Each propeller blade of our folding drone swings freely on one of these, and flies outward when the rotor turns. The blade's hub is 3.2 mm high and 6 mm across, with a 2.7 mm bore. It lies on an aluminium rotor with a through thread M1.6 x 0.35, 2.4 mm deep. Windings pass 0.5 mm below that hole, so nothing may stick out.

Measured from the rotor's top face, the blade pulls sideways with 48 N at 1.7 mm up, at 12,000 rpm. It needs about 0.2 mm of play endways and sideways. The pivot must never clamp the blade or work loose, and owners change blades with a small key from above. Keep within the hub's outline. Outdoor use, 0 to 40 °C. Eight per craft make 800,000 a year.

The blade must stay loose while the screw is tight, so I use a shoulder screw. The shoulder is 2.5 mm across and 3.4 mm long, which leaves the 3.2 mm hub 0.2 mm of play both ways, and it is tightened onto the rotor with thread lock.

The 48 N pull at 1.7 mm tips the screw with 82 N mm. The shoulder sits on a ring from 0.8 to 1.17 mm in radius. To keep all of it pressed takes 82 / 0.43 = 190 N of preload, where 0.43 mm is (1.17² + 0.8²) / (4 × 1.17). To keep it from sliding takes more: 48 / 0.15 = 320 N, at a friction of 0.15. On the 1.16 mm thread relief that is 300 MPa, or about 440 with the twist of tightening, and class 8.8 steel yields at 640.

The thread is 2.3 mm long, so it ends inside the 2.4 mm hole. The 4.8 mm head covers the bore and stays within the hub's outline. It has a 1.3 mm hexagon socket. Heading and thread rolling suit 800,000 a year and waste almost no steel. Nickel plating keeps off rust.

The model, in FreeCAD:

```python
"""Blade screw. Tightened onto its shoulder with thread lock, since the blade turns on it."""

import math
import FreeCAD as App
import Part
from FreeCAD import Vector

HUB_H = 3.2
BLADE_PLAY = 0.2

head_d, head_h = 4.8, 1.0
d, length = 2.5, HUB_H + BLADE_PLAY
thread, pitch, thread_l = 1.6, 0.35, 2.3
socket, socket_l = 1.3, 1.2


def hexagon(across, z):
    r = across / math.sqrt(3)
    return [Vector(r * math.cos(math.radians(60 * k)), r * math.sin(math.radians(60 * k)), z) for k in range(6)]


def outline(points):
    """A face through the corners."""
    return Part.Face(Part.makePolygon([*points, points[0]]))


def turned(profile):
    """Revolves a profile of (radius, z) about the z axis."""
    return outline([Vector(r, 0, z) for r, z in profile]).revolve(Vector(0, 0, 0), Vector(0, 0, 1), 360)


def relief_d():
    """The groove at the thread's root diameter that lets the shoulder seat."""
    return thread - 1.25 * pitch


def pin_profile():
    """Half the section of a shoulder screw, with z = 0 under its head; before rolling, the thread is a blank at the pitch diameter."""
    blank, end = thread / 2 - 0.325 * pitch, -length - thread_l
    crest, root, neck = thread / 2, relief_d() / 2, -length - pitch
    return [
        (0, end), (blank - 0.15, end),
        (crest, end + 0.25), (crest, neck - 0.1), (root, neck), (root, -length),
        (d / 2 - 0.08, -length), (d / 2, -length + 0.15), (d / 2, 0),
        (head_d / 2, 0), (head_d / 2, head_h - 0.35), (head_d / 2 - 0.15, head_h - 0.1),
        (head_d / 2 - 0.45, head_h), (0, head_h),
    ]


screw = turned(pin_profile())
hex_socket = outline(hexagon(socket, head_h)).extrude(Vector(0, 0, -socket_l))

result = screw.cut(hex_socket)
Part.show(result)
```
